Two pumps and a level sensor have to be screwed to the outside of a drone's liquid tank, below the liquid. No hole may pass the wall. Design the fixing point; each craft has six, so 7,200 a year.

- Tank: HDPE, 3 mm wall, flat where the points sit.
- Fixing: M4 screws, 10 long, through a 3 mm foot, to be undone in service.
- Sensor: its case reaches 9.7 mm below its foot and must come within 0.5 mm of the wall without touching. The case is 32 mm wide, midway between two points 60 mm apart.
- Pump: 275 g on two points, its centre of mass 15 mm above its foot, at up to 4 g.
- Farm chemicals and daily washing.

A boss welded on leaves the wall whole. In HDPE it fuses with the tank, and being round it can be spin-welded.

The sensor fixes the height: 10 mm, once welded, leaves 0.3 mm between its case and the wall. A spin weld melts away about 0.5 mm, so with a boss moulded 10 mm high the case would foul the wall by 0.2 mm. The foot therefore has 0.5 mm more at its welding face, which makes the moulding 10.5 mm high, and the welder must be set to stop after 0.5 mm of travel. The foot is 22 mm across and, once welded, 2.5 mm thick for a broad weld, and still leaves 3 mm beside the case. Above it the stem narrows to about 11 mm, with a 1 mm fillet between.

HDPE doesn't hold a thread that is often undone, so the stem takes an M4 brass insert, 6 mm long, in a 5.6 mm hole. The usual M4 insert, set hot, needs about that much; a 5 mm hole would be 0.6 mm too narrow. The hole must be checked against the size that the insert's maker gives before the mould is cut; at 5.6 mm the stem keeps 2.7 mm of wall. The hole is blind and stops 2.5 mm above the welding face, of which 2 mm are left once it is welded. Half a pump at 4 g is 5.4 N, 25 mm up: about 1 MPa in the stem.

The mould parts at the welding face, and all sides taper away from it.

The model, in FreeCAD:

```python
"""Tank boss. Spin-welded onto the tank's wall, which so stays whole under the liquid"""

import FreeCAD as App
import Part
from FreeCAD import Vector


def turned(profile):
    """Revolves corners (radius, z) about Z."""
    points = [Vector(r, 0, z) for r, z in profile]
    face = Part.Face(Part.makePolygon(points + points[:1]))
    return face.revolve(Vector(0, 0, 0), Vector(0, 0, 1), 360)


BOSS_H, WELD_MELT = 10, 0.5  # height once welded; what the weld melts away under it
TANK_BOSS = [(0, -WELD_MELT), (11, -WELD_MELT), (10.9, 2.5), (5.7, 2.5), (5.5, BOSS_H), (2.8, BOSS_H), (2.7, 2), (0, 2)]

boss = turned(TANK_BOSS)
foot = [e for e in boss.Edges if isinstance(e.Curve, Part.Circle) and abs(e.Curve.Radius - 5.7) < 1e-4]
boss = boss.makeFillet(1, foot)

result = boss
Part.show(result)
```
